- Rear half of a toy robot's left arm, bent at the elbow, with a lit hand. Joint plane y 0, back is +y.
- Datum: shoulder axis at the robot's middle; x outward, z up.
- Front half: bosses for 2.3 mm screws at x 51.8, z 0 and x 52.8, z -35.9.
- Shoulder collar: 10 mm journal; flange 12.6 mm across, x 38.1 to 39.3; then a 6 mm spigot to x 45 with an O-ring 6 x 1.5 at x 40.3, which must grip.
- Hand: centre x 58.8, z -49, tilted 4.5 degrees. Clear dome with a lip 36.8 x 1.1 mm, 1.2 mm up; lamp board 23 x 1 mm with flats 21.4 mm apart, 4.1 mm up.
- Two 1 mm leads run from board to collar. A tug must not reach their solder.
- The body has a 60 degree stop block round the axis, x 34 to 36.5, within 8.25 mm radius, centred 15 degrees above straight back. The arm turns from 45 degrees back to 195 forward. An arm forced against it brings 0.8 N m.
- 200,000 a year.

Collar, O-ring, board and dome are all round, and the joint plane runs through their axes. Each groove in this half is therefore a half circle that opens toward the joint, and an ABS moulding can hold them all with no loose fixings. Walls are about 1.5 mm.

The O-ring's groove is 8.5 mm across, which squeezes the 1.5 mm cord by 0.25 mm. Two keys beside the board's flats stop it from turning.

Half of a lug, 8 mm in radius, stands on the shoulder disc and meets the stop block. 0.8 N m at its mean radius of 6.5 mm is 123 N. Even this half's 10 mm² alone would see only 12 MPa in shear. The force acts about 1.2 mm off the disc, and on a root 2.9 mm wide and 3.4 mm long that adds 26 MPa in bending. ABS bears about 40 MPa, and when struck this half is pressed against the front half.

Across the elbow lies a rib with a notch about 1 mm wide. The leads are pushed into it, and a cable tie round them bears on the rib. The screws' heads sit in 4.7 mm wells at the back.

CAD program (build123d, mm):

```python
"""Left arm rear."""

import functools
import math
from build123d import *

THIN = 1.5  # the arm's walls
DRAFT = 0.7
LINE = 0.4  # depth of a panel line
PILOT_D = 1.8
CLEAR_D = 2.6
BOSS_D = 4.8
WELL_D, TUBE_D = 4.7, 7.2  # the well that a screw head sits in, and its outside
BOARD_T = 1
HAND_D = 23
HAND_FLATS = 21.4
HAND_SEAT = 4.1
SHOULDER_X = 36.5
JOURNAL_D = 10
SPIGOT_D = 6
PLAY = 0.2
GRIP_R = 6.3
GRIP_X = (38.1, 39.3)
RING_X, RING_CORD, RING_SQUEEZE = 40.3, 1.5, 0.25  # O-ring 6 x 1.5
STOP_R, STOP_X, STOP_ARC = 8, 34.4, (240, 300)  # the arm's lug, half on each half, which runs in a pocket of the body; degrees from +y toward +z
SHOULDER_DISC = [(0, 36.6), (9.2, 36.7), (9.2, 39.9), (8.4, 41), (6.3, 41.2), (5.6, 41.7), (5.3, 42.6), (5.3, 50), (0, 50)]  # radius, x
BALL_X, BALL_R = 51.8, 7.2
UPPER_ARM, UPPER_LEAN = [(4.8, 1), (6.2, 6), (6.5, 8), (7.3, 8.9), (7.7, 11.5), (7.5, 14), (6.5, 16.3), (6.5, 19.5)], 17  # radius, way down
WRIST_AT, WRIST_LEAN = (58.8, 0, -49), 4.5
FOREARM = [(0, -0.4), (19.2, 0), (19.7, 0.5), (19.7, 2.7), (18.3, 4.3), (13.4, 5.3), (13.4, 6), (15.2, 8.4), (15.2, 9.4), (9.8, 28), (9.2, 28.3), (8.9, 33), (8.4, 33.5), (0, 33.8)]
ELBOW_GUARD, GUARD_SIDE = [(0, 29), (9.55, 29), (9.1, 36.2), (8.4, 36.9), (0, 37.1)], [(4.5, 28), (3.5, 33.5), (5.8, 38), (12, 38), (12, 28)]  # on the cuff's outer side
BARS, BAR_W, BAR_H = [12.5, 16, 19.5, 23], 8.5, 1.9
WRIST_SCREW, ARM_SEAT, LEAD_GRIP = (-5, 13.5), 1.3, (-1, 1.4, 29)
DOME_R = 17.1
LIP_R = 18.4
LIP_T = 1.1
LIP_SEAT = 1.2


def front(y=0):
    return Plane.XZ.offset(-y)


def level(z=0):
    return Plane.XY.offset(z)


def both(half):
    """A whole outline from its +x half."""
    return [*half, *((-p[0], *p[1:]) for p in reversed(half) if p[0])]


def figure(*outlines):
    """Polygons, with a radius at each corner that names one."""
    faces = []
    for points in outlines:
        with BuildSketch() as one:
            Polygon(*(p[:2] for p in points), align=None)
            for x, y, radius in (p for p in points if len(p) > 2):
                fillet(one.vertices().sort_by_distance((x, y, 0))[0], radius)
        faces.append(one.sketch)
    with BuildSketch() as sketch:
        add(faces)
    return sketch.sketch


def oblong(x0, x1, y0, y1, radius=0):
    return figure([(x, y, radius) if radius else (x, y) for x, y in ((x0, y0), (x1, y0), (x1, y1), (x0, y1))])


def slots(rows, x=0):
    """Round-ended slots: height of the middle, length, width."""
    with BuildSketch() as sketch:
        for y, length, width in rows:
            with Locations((x, y)):
                SlotOverall(length, width)
    return sketch.sketch


def prism(sketch, plane, length, taper=0):
    """A sketch drawn out from its plane, narrowing by the taper."""
    solids = []
    for face in sketch.faces():
        with BuildPart() as part:
            extrude(face, amount=length, dir=(0, 0, 1))
            if taper:
                draft([side for side in part.faces() if abs(side.normal_at().Z) < 0.5], Plane.XY, taper * math.copysign(1, length))
        solids += part.solids()
    return Location(plane) * (Compound(solids) if len(solids) > 1 else solids[0])


def turned(profile, plane=Plane.XY):
    """A (radius, height) profile revolved about the plane's normal."""
    with BuildPart() as part:
        with BuildSketch(Plane(plane.origin, plane.x_dir, -plane.y_dir)):
            Polygon(*profile, align=None)
        revolve(axis=Axis(plane.origin, plane.z_dir))
    return part.part


def peg(d, root, tip, draft=0):
    """A pin that is d across at its tip and thickens toward its root."""
    way = Vector(tip) - Vector(root)
    plane = Plane(root, z_dir=way)
    plane = Plane(root, plane.x_dir * 0.8 + plane.y_dir * 0.6, way)
    if draft:
        return Solid.make_cone(d / 2 + way.length * math.tan(math.radians(draft)), d / 2, way.length, plane)
    return Solid.make_cylinder(d / 2, way.length, plane)


def pegs(d, places, root, tip, draft=0):
    """Such pins along y, at (x, z)."""
    return [peg(d, (x, root, z), (x, tip, z), draft) for x, z, *_ in places]


def pilot(mouth, floor, d=PILOT_D):
    """The hole that a tapping screw cuts its thread in, narrowing by half a degree."""
    way = Vector(floor) - Vector(mouth)
    return peg(d + 0.05 - 2 * way.length * math.tan(math.radians(0.5)), Vector(mouth) - way.normalized() * 0.5, floor, 0.5)


def brick(x0, x1, y0, y1, z0, z1):
    return Solid.make_box(abs(x1 - x0), abs(y1 - y0), abs(z1 - z0), Plane((min(x0, x1), min(y0, y1), min(z0, z1))))


def sector(radius, start, end, x0, x1, z=0):
    """Part of a cylinder along x, between two angles from +y toward +z."""
    return Solid.make_cylinder(radius, abs(x1 - x0), Plane((min(x0, x1), 0, z), (0, *polar(1, start)), (1, 0, 0)), end - start)


def shared(solid, *others, less=()):
    """What of a solid lies within each of the others, less some more."""
    with BuildPart() as part:
        add(solid)
        for other in others:
            add(other, mode=Mode.INTERSECT)
        if less:
            add(list(less), mode=Mode.SUBTRACT)
    return part.part


def polar(radius, degrees):
    return radius * math.cos(math.radians(degrees)), radius * math.sin(math.radians(degrees))


def lead_notch(x, y):
    """A flared notch, open toward -y, that two leads are pushed into one after the other; y lies between them."""
    return figure([(x + dx, dy) for dx, dy in both([(1.3, -0.3), (0.55, 0.6), (0.5, y + 1.2)])])


def wrist_plane():
    lean = math.radians(WRIST_LEAN)
    return Plane(WRIST_AT, (math.cos(lean), 0, math.sin(lean)), (-math.sin(lean), 0, math.cos(lean)))


def round_arm(profile, plane, side):
    """A turned part of the arm, with its seam away from the half that is kept."""
    return turned(profile, Plane(plane.origin, (0, -side, 0), plane.z_dir))


def upper_plane():
    lean = math.radians(UPPER_LEAN)
    return Plane((BALL_X, 0, 0), z_dir=(math.sin(lean), 0, -math.cos(lean)))


def ball(radius, side):
    return Solid.make_sphere(radius, Plane((BALL_X, 0, 0), (0, -side, 0), upper_plane().z_dir))


def arm_room(side):
    """Inside the arm: journal, room for the collar's flange, O-ring groove, cable way, and grooves for board and dome."""
    journal, spigot, ring = (JOURNAL_D + PLAY) / 2, (SPIGOT_D + PLAY) / 2, SPIGOT_D / 2 + RING_CORD - RING_SQUEEZE
    socket = [(0, 33), (journal, 33), (journal, GRIP_X[0] - 0.08), (GRIP_R + 0.2, GRIP_X[0] - 0.05), (GRIP_R + 0.2, GRIP_X[1] + 0.05), (ring, GRIP_X[1] + 0.08),
              (ring, RING_X + 0.9), (spigot, RING_X + 0.95), (spigot, 49), (0, 49)]
    mouth, groove, slot, ledge = DOME_R + 0.5, LIP_R + 0.15, HAND_D / 2 + 0.1, HAND_D / 2 - 1
    forearm = [(0, -2), (mouth, -1.7), (mouth, LIP_SEAT - 0.1), (groove, LIP_SEAT - 0.05), (groove, LIP_SEAT + LIP_T + 0.05), (ledge, 2.9), (ledge, HAND_SEAT - 0.08), (slot, HAND_SEAT - 0.05),
               (slot, HAND_SEAT + BOARD_T + 0.05), (ledge, HAND_SEAT + BOARD_T + 0.08), (ledge, 6.4), (11.8, 6.5), (13.7, 9), (8.2, 27.5), (7.4, 31.8), (0, 32.1)]
    with BuildPart() as part:
        add([round_arm(socket, Plane.YZ, side), ball(BALL_R - THIN, side), round_arm(forearm, wrist_plane(), side),
             round_arm([(0, 0.5), *((r - THIN, h) for r, h in UPPER_ARM), (0, 20)], upper_plane(), side)])
    return part.part


def arm_screws():
    wrist = wrist_plane().from_local_coords((WRIST_SCREW[0], 0, WRIST_SCREW[1]))
    return [(BALL_X, 0, 5.3), (wrist.X, wrist.Z, 9.5)]


@functools.cache
def arm_half(side):
    """The left arm's front (-1) or rear (1) half."""
    with BuildPart() as room:
        add(arm_room(side))
        add(pegs(TUBE_D - 0.2 if side > 0 else BOSS_D - 0.2, arm_screws(), side * 14, 0, DRAFT), mode=Mode.SUBTRACT)
        keys = [brick(s * (HAND_FLATS / 2 + 0.05), s * 14, -8, 8, HAND_SEAT - 0.5, HAND_SEAT + BOARD_T + 0.5) for s in (1, -1)]
        x, y, h = LEAD_GRIP  # a rib across the elbow: the hand's two leads are pushed into its notch in the rear half, and their tie bears on it
        grip = shared(prism(oblong(-10, 10, h - 0.6, h + 0.6), front(side * 10), side * 10, 0.5), less=[prism(lead_notch(x, y), level(h - 1), 2)] if side > 0 else [])
        add([wrist_plane() * shape for shape in (*keys, grip)], mode=Mode.SUBTRACT)
    with BuildPart() as part:
        add([round_arm(SHOULDER_DISC, Plane.YZ, side), ball(BALL_R, side), round_arm(FOREARM, wrist_plane(), side),
             round_arm([(0, 1), *UPPER_ARM, (0, UPPER_ARM[-1][1])], upper_plane(), side)])
        add(shared(round_arm(ELBOW_GUARD, wrist_plane(), side), wrist_plane() * prism(figure(GUARD_SIDE), front(-side), -side * 11, 1)))
        add(sector(STOP_R, *STOP_ARC, STOP_X, SHOULDER_X + 0.7))  # at either stop the half that strikes is pressed against the other
        split(bisect_by=Plane.XZ, keep=Keep.TOP if side < 0 else Keep.BOTTOM)
        floor = round_arm([(0, 9.4), (15.2 - LINE, 9.4), (9.8 - LINE, 28), (0, 28)], wrist_plane(), side)
        add(shared(wrist_plane() * prism(slots([(z, BAR_W, BAR_H) for z in BARS]), front(side * 5), -side * 15), less=[floor]), mode=Mode.SUBTRACT)
        add(room.part, mode=Mode.SUBTRACT)
        if side < 0:
            add([pilot((x, 0, z), (x, -depth, z)) for x, z, depth in arm_screws()], mode=Mode.SUBTRACT)
        else:
            add(pegs(WELL_D, arm_screws(), 16, ARM_SEAT, 0.5) + pegs(CLEAR_D, arm_screws(), 3, -1), mode=Mode.SUBTRACT)
    return part.part


result = arm_half(1)
```
